Behind a delivery robot's cabinet stands a mast, 1,011 mm long, that carries a screen and hides three leads of up to 5 mm. Measured from the lower end, its flat front is held by M6 screws at x ±45 mm, heights 80 and 450 mm, and needs an M4 earth point at x −45, height 12 mm; a head with the same outline, at least 70 mm deep for its switches, plugs 45 mm into the top and is held by M4 screws behind at x ±45, 9 and 36 mm below the end, and one in front in the middle, 6 mm below it. Someone may push the screen with 100 N, 1,170 mm above the lower end; 60 are needed a year, indoors.

The leads call for a hollow section, and the head for a constant outline. An extrusion in 6063-T6 gives both without a weld seam, and only has to be sawn and drilled. A folded steel box would need a seam a metre long.

The section is 146 x 85 mm with 8 mm chamfers and a 2.2 mm wall. The depth gives the head's switches room. Two grooves and fine lengthwise lines come from the die.

The push acts 720 mm above the upper front screws: 72,000 N mm over about 26,000 mm³, with the screws' holes taken off, is 2.8 MPa, so strength doesn't set the wall. The wall is too thin to tap, so the front gets 9 mm holes for M6 rivet nuts and a 6 mm hole for the M4 earth nut. The head's five screws pass through 4.5 mm holes. Both ends are deburred, so the leads aren't cut.

The part in CadQuery (millimetres):

```python
"""Mast."""

import math
import cadquery as cq

CLEAR = {3: 3.4, 4: 4.5, 5: 5.5, 6: 6.6, 8: 9, 10: 11}  # clearance holes, ISO 273 medium
MAST_W, MAST_D, MAST_WALL, MAST_CHAMFER = 146, 85, 2.2, 8
MAST_Z = 400
MAST_SEAM = 1411
GROOVE_X, GROOVE_W, GROOVE_DEEP = 15, 4, 3
LINE_X, LINE_Y, LINE_W, LINE_DEEP = 62, (28, 57), 2, 0.8  # fine seams along the front edges and the sides
MAST_SCREW_X, MAST_SCREW_Z, RIVET_NUT_D, EARTH_Z, EARTH_NUT_D = 45, (480, 850), 9, 412, 6
SPIGOT_SCREWS = (9, 36)
FRONT_SCREW_DROP = 6
SIDES = (-1, 1)


def mast_outline(inset=0):
    """The corners of the mast's section, inset from its outside; origin in the middle of the front face."""
    w, c, slant = MAST_W / 2 - inset, MAST_CHAMFER - inset * (2 - math.sqrt(2)), inset * math.tan(math.atan(GROOVE_DEEP) / 2)
    front, back, g = inset, MAST_D - inset, GROOVE_W / 2
    groove = [(GROOVE_X - g - slant, front), (GROOVE_X - g + 1 - slant, front + GROOVE_DEEP), (GROOVE_X + g - 1 + slant, front + GROOVE_DEEP), (GROOVE_X + g + slant, front)]
    vee = [] if inset else [(-LINE_W / 2, 0), (0, LINE_DEEP), (LINE_W / 2, 0)]
    front_line, side_lines = [(LINE_X + u, v) for u, v in vee], [(w - v, y + u) for y in LINE_Y for u, v in vee]
    half = groove + front_line + [(w - c, front), (w, front + c), *side_lines, (w, back - c), (w - c, back)]
    return [(round(x, 2), round(y, 2)) for x, y in half + [(-x, y) for x, y in half[::-1]]]


MAST_L = MAST_SEAM - MAST_Z
RIVET_NUTS = [(s * MAST_SCREW_X, z - MAST_Z) for s in SIDES for z in MAST_SCREW_Z]
HEAD_FIXINGS = [(s * MAST_SCREW_X, MAST_L - drop) for drop in SPIGOT_SCREWS for s in SIDES]
EARTH_HOLE, FRONT_FIXING = (-MAST_SCREW_X, EARTH_Z - MAST_Z), (0, MAST_L - FRONT_SCREW_DROP)

front_face = cq.Workplane("XZ")
back_face = cq.Workplane("XZ", origin=(0, MAST_D, 0))

mast = (
    cq.Workplane("XY")
    .polyline(mast_outline()).close()
    .polyline(mast_outline(MAST_WALL)).close()
    .extrude(MAST_L)
)
mast = mast.cut(front_face.pushPoints(RIVET_NUTS).circle(RIVET_NUT_D / 2).extrude(-MAST_WALL))
mast = mast.cut(back_face.pushPoints(HEAD_FIXINGS).circle(CLEAR[4] / 2).extrude(MAST_WALL))
mast = mast.cut(front_face.pushPoints([FRONT_FIXING]).circle(CLEAR[4] / 2).extrude(-MAST_WALL))
mast = mast.cut(front_face.pushPoints([EARTH_HOLE]).circle(EARTH_NUT_D / 2).extrude(-MAST_WALL))

result = mast
```
